Design the end seal of a ball nut. It keeps chips out and grease in while the screw turns at up to 2,150 rpm, and it must add no noticeable drag.

X = 0 is the nut's end face, with X pointing into the nut. Angles run from +Y to +Z.

- Recess in the nut: 42 mm in diameter, 5 mm deep. The seal may not stand out of it.
- Shaft: 32 mm, with a right-hand ball groove of 5 mm lead. The groove is nearly round, for 3.175 mm balls on a 32.5 mm circle, and its centre crosses X = 0 at 270°.
- Two M3 set screws with 90° cone points come in radially at X = 3, at 94.5° and 184.5°. They alone hold the seal.
- It is fitted over the shaft's end.
- An accidental touch must not mark the shaft.
- Volume 2,000 a year, without special tooling.

No drag means no contact, so this is a close-running ring, not a lip seal. Acetal slides without marking steel if it does touch.

The ring is 41.9 mm across and 5 mm thick, to drop into the recess and finish flush. Its 32.5 mm bore clears the shaft by 0.25 mm a side. A plain bore would leave the groove open, so a helical ridge of 1.34 mm section radius follows it with 0.25 to 0.3 mm of clearance. The ridge also lets the ring screw along the shaft.

The thickness is one lead, so the ridge passes through once. Countersinks on both faces trim away its thin ends.

It is turned from rod: the grooving tool leaves the ridge standing, whereas a mould would need an unscrewing core. Two 90° dimples, 2.6 mm at the mouth, take the screw points at X = 3. They fix the ring both along the axis and in angle, which keeps the ridge centred in the groove.

The part in CadQuery (millimetres):

```python
"""Wiper."""

import math

import cadquery as cq

LEAD = 5
BALL_D, BALL_CIRCLE = 3.175, 32.5  # 1/8 inch balls
FIRST_LOOP = 17.5
SHAFT_D = 32
NUT_L = 86
WIPER_D = 41.9
WIPER_T = 5
WIPER_GAP, WIPER_CHAMFER, WIPER_LEAD_IN = 0.25, 0.5, 1.5
GRUB_INSET = 3
GRUB_ANGLES = (247.5, 337.5)  # set screws at the nut's far end, in the nut's frame; DIMPLE_ANGLES has them in the seal's
DIMPLE_D, DIMPLE_PILOT = 2.6, 1.5
PITCH_R = BALL_CIRCLE / 2
RIDGE_R = BALL_D / 2 - WIPER_GAP
WIPER_TURNS = [360 * (x - FIRST_LOOP) / LEAD for x in (0, NUT_L)]  # each ridge lies in the groove
DIMPLE_ANGLES = [180 + WIPER_TURNS[1] - a for a in GRUB_ANGLES]


def radial(x, angle, r):
    """A place whose Z points away from the axis; the angle runs from +Y to +Z."""
    y, z = math.cos(math.radians(angle)), math.sin(math.radians(angle))
    return cq.Plane(origin=(x, r * y, r * z), xDir=(1, 0, 0), normal=(0, y, z))


def ball_helix():
    """The line of the balls' centres, from under the axis at x = 0."""
    place = cq.Location(cq.Plane((0, 0, 0), (0, 0, -1), (1, 0, 0)))
    return cq.Wire.makeHelix(LEAD, LEAD, PITCH_R).moved(place)


def coil(section, start, turns):
    """A section swept along the helix, one solid a turn."""
    turn = section.sweep(ball_helix(), isFrenet=True).val()
    return cq.Workplane().newObject(
        [turn.moved(cq.Location((start + i * LEAD, 0, 0))) for i in range(turns)]
    )


bore, root = SHAFT_D / 2 + WIPER_GAP, PITCH_R - BALL_D / 2
section = cq.Workplane(cq.Plane((0, 0, -PITCH_R), (0, 0, -1), (0, 1, 0))).circle(RIDGE_R)
ridge = coil(section, -LEAD, 3)
wiper = (
    cq.Workplane("YZ", origin=(-2 * LEAD, 0, 0))
    .circle(WIPER_D / 2)
    .circle(bore)
    .extrude(5 * LEAD)
    .union(ridge)
)

# One lead of it, countersunk on both sides to trim the ridge's ends
lead_in = WIPER_LEAD_IN + WIPER_GAP
blank = (
    cq.Workplane("XY")
    .polyline(
        [
            (lead_in, root),
            (WIPER_T - lead_in, root),
            (WIPER_T, root + lead_in),
            (WIPER_T, WIPER_D / 2 - WIPER_CHAMFER),
            (WIPER_T - WIPER_CHAMFER, WIPER_D / 2),
            (WIPER_CHAMFER, WIPER_D / 2),
            (0, WIPER_D / 2 - WIPER_CHAMFER),
            (0, root + lead_in),
        ]
    )
    .close()
    .revolve(360, (0, 0, 0), (1, 0, 0))
)
wiper = wiper.intersect(blank)

# Dimples for the set screws' points
for a in DIMPLE_ANGLES:
    wiper = wiper.copyWorkplane(cq.Workplane(radial(GRUB_INSET, a, WIPER_D / 2))).cskHole(
        DIMPLE_PILOT, DIMPLE_D, 90, depth=DIMPLE_PILOT
    )

result = wiper
```
